We need the fixed lower tube of a folding drum stand's column, 20,000 a year. Take the plane of the brace pivots as datum.

- A lower collar holds the tube in a 22.00 mm bore. Its shoulder is 11 mm below the datum and its mouth 10 mm above. A 3 mm pin crosses it at the datum.
- A leg collar with a 22.5 mm bore slides on the tube. Folded, its top reaches 206 mm above the datum.
- A height clamp sits above that, with a 22.00 mm bore, 16 mm deep. A 3 mm stud enters it 9 mm above its lower edge, 6° round from the pin's axis.
- A 19.05 mm tube slides inside, guided by a 19.2 mm plastic head.
- Accessory clamps for 22.2 mm tube must fit outside.

The column carries 200 N down and 22 N·m of bending. It is handled with sweaty hands, stored damp, and must look bright.

Accessory clamps fix the outside at 22.225 mm. A 1.4 mm wall leaves a 19.425 mm bore, so the 19.2 mm guide head runs with 0.2 mm of play.

The length adds up from the neighbours: 11 + 206 + 16 = 233 mm. I make it 236 mm, which keeps 3 mm between the folded leg collar and the clamp.

Welded S355 tube, cold-drawn over a mandrel so that no weld bead stands in the guide head's way, is sawn, polished and chrome-plated. Both ends are ground to 22.03 mm, a 0.03 mm press in their sockets, with a 1.5 mm lead-in. The seats stay unplated so that they keep this size. Each runs 0.3 mm out of its socket, so that the tube's end meets the socket's shoulder before the full diameter meets its mouth. That leaves a bare ring that would rust in damp storage, so both rings are sealed with clear lacquer once the castings are pinned. At a ground seat, bending gives 22,000 / 415 mm³ = 53 MPa.

A 3 mm hole goes right through, 11 mm from the lower end, for a pin. Another, through one wall only, takes a stud 7 mm from the top. Both are drilled after pressing, through the holes in the castings, so they line up.

CAD program (CadQuery, mm):

```python
"""Base tube."""

from math import copysign

import cadquery as cq

LEG_TURN = -82
CLAMP_TURN = 14
BASE_D = 22.225
BASE_L = 236
BASE_WALL = 1.4
BASE_FIT = 22
TIGHT = 0.03
LEAD_IN = 0.3
LEAD_L = 1.5
PIN_D = 3
STUD_L = 4
STUD_Z = 9
LOWER_DOWN = 13
LOWER_UP = 10
LOWER_FLOOR = 2
CLAMP_D = 28.5
CLAMP_SEAT = 16

# Heights above the tube's lower end
LOWER_Z = LOWER_DOWN - LOWER_FLOOR
CLAMP_Z = BASE_L - CLAMP_SEAT
# Each seat runs 0.3 mm out of its socket; that bare ring is lacquered after pinning
BASE_ENDS = [(0, LOWER_Z + LOWER_UP + 0.3), (BASE_L, CLAMP_Z - 0.3)]


def seat_profile(fit, end, shoulder):
    """Points (r, z) of a seat that is pressed into a bore of that fit, from its lead-in inward."""
    r = (fit + TIGHT) / 2
    return [(r - LEAD_IN, end), (r, end + copysign(LEAD_L, shoulder - end)), (r, shoulder)]


def tube_body(d, wall, length, fit, seats):
    tube = cq.Workplane("XY").circle(d / 2).circle(d / 2 - wall).extrude(length)
    for end, shoulder in seats:
        waste = (
            cq.Workplane("XZ")
            .polyline(seat_profile(fit, end, shoulder) + [(d, shoulder), (d, end)])
            .close()
            .revolve(360, (0, 0, 0), (0, 1, 0))
        )
        tube = tube.cut(waste)
    return tube


def stud_hole():
    return (
        cq.Workplane("XZ", origin=(0, CLAMP_D / 2, CLAMP_Z + STUD_Z))
        .circle(PIN_D / 2)
        .extrude(2 * STUD_L)
        .rotate((0, 0, 0), (0, 0, 1), CLAMP_TURN - LEG_TURN)
    )


pin_hole = (
    cq.Workplane("YZ", origin=(0, 0, LOWER_Z))
    .circle(PIN_D / 2)
    .extrude(BASE_D, both=True)
)

result = (
    tube_body(BASE_D, BASE_WALL, BASE_L, BASE_FIT, BASE_ENDS)
    .cut(pin_hole)
    .cut(stud_hole())
)
```
